A tube round the lower end of a pipette pushes the used tip off. Heights in mm from the top of the tip's collar.
- The collar is 7 diameter, with a 5.2 bore. At rest the tube ends 2 above it, then moves 5 down.
- The stem inside is 5.4 diameter at height 2 and widens evenly to 6.8 at 73. From there to 89 it is a hexagon, up to 14.7 over its corners.
- A driving finger, 2.8 wide and 2.8 tall, reaches in from one side to radius 7.6; its underside is at 83.8. It pushes down with up to 40 N and also lifts the tube back.
- Above height 80.5 the tube works in a 17.9 bore; its top stays below 88.9.
- Below that it should be slim, to reach into vessels.
- It comes off by hand for cleaning, without tools. Steam at 121 °C, ethanol.
- 40,000 a year.

Slim below and wide above suggests one moulding with a neck: a tube 7.4 mm across at its end, and a 17.5 mm collar that clears the hexagon.

The lower bore is 5.7 mm, which passes the stem with about 0.15 mm a side and still lands on the tip's 7 mm collar. Inside and outside widen at the same 0.55° as the stem, so the wall stays near 0.85 mm and the long core draws out. In the tube 40 N makes 40 / 17.5 = 2.3 MPa. The finger pushes on one side, 8.15 mm off the axis, so the tube bends too: at most 40 × 8.15 = 326 N·mm on a section modulus of 25.8 mm³, or 13 MPa. Together that is 15 MPa, where PVDF yields at about 50.

The finger enters through a flared opening in the collar's rim. A twist of 34° then brings it along a slot and past a small nib, which keeps the sleeve from turning back. The finger bears on about 2.8 × 1.1 mm of wall: 40 / 3.1 = 13 MPa. PVDF carries that, stands steam and ethanol, and gives enough for the nib to pass.

The model, in CadQuery:

```python
"""Ejector sleeve. z = 0 is its lower end, at rest 2 above the top of the tip's collar."""

import math
import cadquery as cq

DRAFT = 0.55
LEAN = math.tan(math.radians(DRAFT))
PLAY = 0.1
TIP_LENGTH = 52.5
SLEEVE_Z = TIP_LENGTH + 2
FOOT_Z = 133
GAP = 0.2
SLEEVE_D, SLEEVE_BORE, SLEEVE_COLLAR_D, SLEEVE_NECK, SLEEVE_LENGTH = 7.4, 5.7, 17.5, 68, 86.5
FINGER_H = 3.3
FINGER_T = 2.8
FINGER_W = 2.8
BAYONET = 34
SLOT_END = 5.5
SLOT_Z = FOOT_Z - SLEEVE_Z + FINGER_H - PLAY


def turned(*corners):
    """A solid of revolution about z through corners (r, z) or (r, z, fillet)."""
    points = [c[:2] for c in corners]
    profile = cq.Sketch().polygon(points + points[:1])
    for r, z, radius in (c for c in corners if len(c) == 3):
        profile = profile.vertices(cq.selectors.NearestToPointSelector((r, z, 0))).fillet(radius).reset()
    return cq.Workplane("XZ").placeSketch(profile).revolve(360, (0, 0, 0), (0, 1, 0))


def bayonet_entry():
    """The way in for the driving finger, flared to the collar's rim."""
    return (
        cq.Workplane("XY", origin=(0, 0, SLOT_Z))
        .center(7.2, 0)
        .rect(4.4, FINGER_W + 2 * GAP)
        .extrude(SLEEVE_LENGTH - SLOT_Z, taper=-4)
        .rotate((0, 0, 0), (0, 0, 1), BAYONET)
    )


collar, top = SLEEVE_COLLAR_D / 2, SLEEVE_LENGTH
sleeve = turned(
    (SLEEVE_BORE / 2, 0),
    (SLEEVE_D / 2, 0, 0.3),
    (SLEEVE_D / 2 + LEAN * (SLEEVE_NECK - 0.7), SLEEVE_NECK - 0.7, 3),
    (collar - 0.2, SLEEVE_NECK + 0.3, 1),
    (collar, top),
    (collar - 1.1, top),
    (collar - 1.3, SLEEVE_NECK + 1.7),
    (SLEEVE_BORE / 2 + LEAN * (SLEEVE_NECK + 0.7), SLEEVE_NECK + 0.7, 2.5),
)

# Bayonet slot with a nib
y, up = FINGER_W / 2 + PLAY, SLOT_Z + FINGER_T + GAP
slot = (
    cq.Workplane("YZ")
    .workplane(offset=4)
    .polyline([
        (-y, SLOT_Z), (SLOT_END, SLOT_Z), (SLOT_END, up), (y + 1.4, up),
        (y + 0.7, up - 0.45), (y + 0.4, up - 0.45), (y, up), (-y, up),
    ])
    .close()
    .extrude(6)
)

result = sleeve.cut(slot).cut(bayonet_entry())
```
